- Shields the underside of a wheel gearbox on a warehouse robot, and slides if the drive wheel drops over an edge.
- Datum: the wheel's axle, where it crosses the inner face of the upright steel arm that carries everything here.
- The arm's lower edge is flat, 108 mm long, centred under the axle and 79 mm below it. Nothing may hang lower.
- Above: a flange of 124 mm diameter for the first 16 mm inward from the arm, then a gearbox of 80 mm diameter.
- Around: a frame opening 128 mm long fore and aft, in which the arm rocks 2° each way; a belly plate begins 70 mm inward of the arm.
- Load: 2.7 kN upward, the wheel's worst share, anywhere along the part.
- Grit and wet floors. Yearly need: 200.

The skid can only be held at the arm, so it is a cantilever. It reaches 66 mm inward, which leaves 4 mm to the belly plate.

A flat strip 90 mm wide and 4 mm thick would see 2700 x 66 / 240 mm³ = 740 MPa at the weld and fold up. With both edges turned up to 26 mm, the section modulus rises to about 1400 mm³ and the stress falls to 127 MPa. It is therefore a channel in 4 mm S235, laser-cut, bent twice and welded to the arm by its end.

The 90 mm width leaves 19 mm to the frame opening on each side for the rocking. The floor of the channel lies level with the arm's lower edge and 13 mm below the flange. The rounded bends lead it over an edge when the robot drives forward or back. It is powder-coated with the arm.

The part in CadQuery (millimetres):

```python
"""Gearbox skid.

X runs along the axle, Y fore and aft, Z up. The origin is the middle of the underside:
79 mm below the axle and 33 mm inward of the arm's inner face.
"""

import cadquery as cq

SKID_W = 90
SKID_L = 66
SKID_T = 4
SKID_H = 26
BEND_R = SKID_T  # inside

channel = (
    cq.Workplane("XY")
    .box(SKID_L, SKID_W, SKID_H, centered=(True, True, False))
    .edges("|X and <Z")
    .fillet(BEND_R + SKID_T)
)

inside = (
    cq.Workplane("XY", origin=(0, 0, SKID_T))
    .box(SKID_L, SKID_W - 2 * SKID_T, SKID_H - SKID_T, centered=(True, True, False))
    .edges("|X and <Z")
    .fillet(BEND_R)
)

result = channel.cut(inside)
```
